One driven wheel of a 10 t transfer cart turns on this shaft at 20 rpm. From the wheel's middle: its hub is 125 mm long with an 80 mm bore and a 22 x 14 x 90 mm key. Spherical roller bearings, 70 x 125 x 31 mm, are centred 140 mm outward and 143 mm inward. The outer one locates the shaft with an M70 x 2 locknut, 15 mm wide; the inner one is held on the shaft by a circlip for 70 mm. Seals with 80 mm lips run between wheel and bearings, and one for 70 mm beyond the inner bearing. A coupling hub, bore 65 mm with an 18 x 11 x 63 mm key, sits from 350 to 426 mm inward. The wheel carries 42.5 kN. Torque peaks at 690 N m, or 1,380 N m if the other wheel slips. The yearly need is 120.

Bending under the wheel decides the middle: 42.5 kN × 140 × 143/283 mm = 3.0 kN m. On the 80 mm seat, less its keyway, that is 68 MPa. At the 65 mm end the worst torque gives about 26 MPa before the keyway. Both are low for quenched and tempered 42CrMo4, which leaves room for shocks and fatigue at the fits.

The shaft is turned from bar, 599.5 mm long, and its seats are ground. Diameters fall from the middle both ways, so every part slides on from its own end. A 95 mm collar stops the wheel. The hub seat is 0.07 mm over size for a shrink fit, and the journals 0.02 mm over.

Inward of the circlip groove the shaft drops to 69.9 mm, so the inner bearing passes freely to its journal. The locknut's thread ends in a relief under the outer bearing. Centre holes in both ends serve turning and grinding.

The model, in CadQuery:

```python
"""Drive shaft."""

import math
import cadquery as cq

GAUGE = 1435
TREAD_W = 100
FLANGE_T = 25
FLANGE_PLAY = 5
WHEEL_W = TREAD_W + FLANGE_T
WHEEL_X = GAUGE / 2 - FLANGE_PLAY - FLANGE_T + WHEEL_W / 2
HOUSING_OFFSET, HOUSING_T = 140, 100  # from the wheel's middle; thickness along the axle
WHEEL_BEARING, WHEEL_SEAL = (70, 125, 31), (80, 100, 10)  # 22214 and DIN 3760: bore, outside, width
LOCKNUT = (70, 92, 15)
CIRCLIP = (67, 2.5, 2.65)
BEARING_FLOAT = 3
BEARING_DEPTH = (HOUSING_T + WHEEL_BEARING[2]) / 2
CAP_Z = HOUSING_OFFSET + HOUSING_T / 2
OUTER_SHOULDER, INNER_SHOULDER = CAP_Z - BEARING_DEPTH, BEARING_DEPTH - BEARING_FLOAT - CAP_Z
CIRCLIP_Z, LOCKNUT_Z = INNER_SHOULDER - WHEEL_BEARING[2], OUTER_SHOULDER + WHEEL_BEARING[2]
WHEEL_SEAT, COLLAR_D, COLLAR_L, SHAFT_END_D = 80, 95, 15, 65
SHRINK_FIT, PRESS_FIT, BEARING_FIT, KEY_FIT = 0.07, 0.04, 0.02, 0.02  # s6, r6, m6 and P9
COUPLING_X, COUPLING_L, SHAFT_GAP = 320, 160, 8  # two gear couplings, which pass torque only, join the middle axle to the wheels' shafts
THREAD_RELIEF = (67, 4)
CENTRE_HOLE = 5.5
KEYWAYS = {6: (6, 3.5, 2.8), 8: (7, 4, 3.3), 10: (8, 5, 3.3), 18: (11, 7, 4.4), 20: (12, 7.5, 4.9), 22: (14, 9, 5.4)}  # DIN 6885, by width: height, depth in shaft and hub
WHEEL_KEY = (22, 90)
COUPLING_KEY = (18, 63)
COUPLING_KEY_OFFSET = (COUPLING_L + SHAFT_GAP) / 4


def chamfered(profile):
    """Corners (d, z) of a turned section; a corner (d, z, c) is chamfered by c."""
    points = []
    for k, (d, z, *c) in enumerate(profile):
        if not c:
            points.append((d, z))
            continue
        for other in (profile[k - 1], profile[(k + 1) % len(profile)]):
            step = c[0] / math.hypot((other[0] - d) / 2, other[1] - z)
            points.append((d + (other[0] - d) * step, z + (other[1] - z) * step))
    return points


def centred(profile):
    """A shaft's section with a 60 degree centre hole in each end."""
    low, high, mouth = profile[0][1], profile[-1][1], 2 * CENTRE_HOLE * math.tan(math.radians(30))
    return [(0, low + CENTRE_HOLE), (mouth, low), *profile[1:-1], (mouth, high), (0, high - CENTRE_HOLE)]


def keyway(d, key, z, fit=KEY_FIT):
    """Cutter for a shaft's keyway, on its +X side."""
    floor = cq.Plane(origin=(d / 2 - KEYWAYS[key[0]][1], 0, z), xDir=(0, 0, 1), normal=(1, 0, 0))
    return cq.Workplane(floor).slot2D(key[1], key[0] - fit).extrude(key[0])


FACE = WHEEL_W / 2
JOURNAL, LAND, SHAFT_END = WHEEL_BEARING[0] + BEARING_FIT, WHEEL_BEARING[0] - 0.1, SHAFT_END_D + PRESS_FIT
SHAFT_TIP = LOCKNUT_Z + LOCKNUT[2] + 3
SHAFT_OUTER = [(JOURNAL, CIRCLIP_Z), (JOURNAL, INNER_SHOULDER), (WHEEL_SEAL[0], INNER_SHOULDER, 1.5), (WHEEL_SEAL[0], -FACE - COLLAR_L), (COLLAR_D, -FACE - COLLAR_L, 1),
               (COLLAR_D, -FACE, 1), (WHEEL_SEAT + SHRINK_FIT, -FACE), (WHEEL_SEAT + SHRINK_FIT, FACE - 4), (WHEEL_SEAL[0], FACE), (WHEEL_SEAL[0], OUTER_SHOULDER, 1.5),
               (JOURNAL, OUTER_SHOULDER), (JOURNAL, LOCKNUT_Z - THREAD_RELIEF[1]), (LOCKNUT[0], LOCKNUT_Z), (LOCKNUT[0], SHAFT_TIP, 1.5), (0, SHAFT_TIP)]
SHAFT_GROOVES = [(CIRCLIP[0], CIRCLIP_Z - CIRCLIP[2], CIRCLIP_Z), (THREAD_RELIEF[0], LOCKNUT_Z - THREAD_RELIEF[1], LOCKNUT_Z)]
DRIVE_END = COUPLING_X + SHAFT_GAP / 2 - WHEEL_X
DRIVE_STEP = COUPLING_X + COUPLING_L / 2 - WHEEL_X
DRIVE_SHAFT = centred([(0, DRIVE_END), (SHAFT_END, DRIVE_END, 1.5), (SHAFT_END, DRIVE_STEP), (LAND, DRIVE_STEP, 0.5), (LAND, CIRCLIP_Z - CIRCLIP[2]), *SHAFT_OUTER])
DRIVE_KEYWAYS = [(WHEEL_SEAT, WHEEL_KEY, 0), (SHAFT_END_D, COUPLING_KEY, COUPLING_X + COUPLING_KEY_OFFSET - WHEEL_X)]

piece = (
    cq.Workplane("XZ")
    .polyline([(d / 2, z) for d, z in chamfered(DRIVE_SHAFT)])
    .close()
    .revolve(360, (0, 0, 0), (0, 1, 0))
)
for d, low, high in SHAFT_GROOVES:
    piece = piece.cut(cq.Workplane("XY", origin=(0, 0, low)).circle(d / 2 + 5).circle(d / 2).extrude(high - low))
for d, key, z in DRIVE_KEYWAYS:
    piece = piece.cut(keyway(d, key, z))

result = piece
```
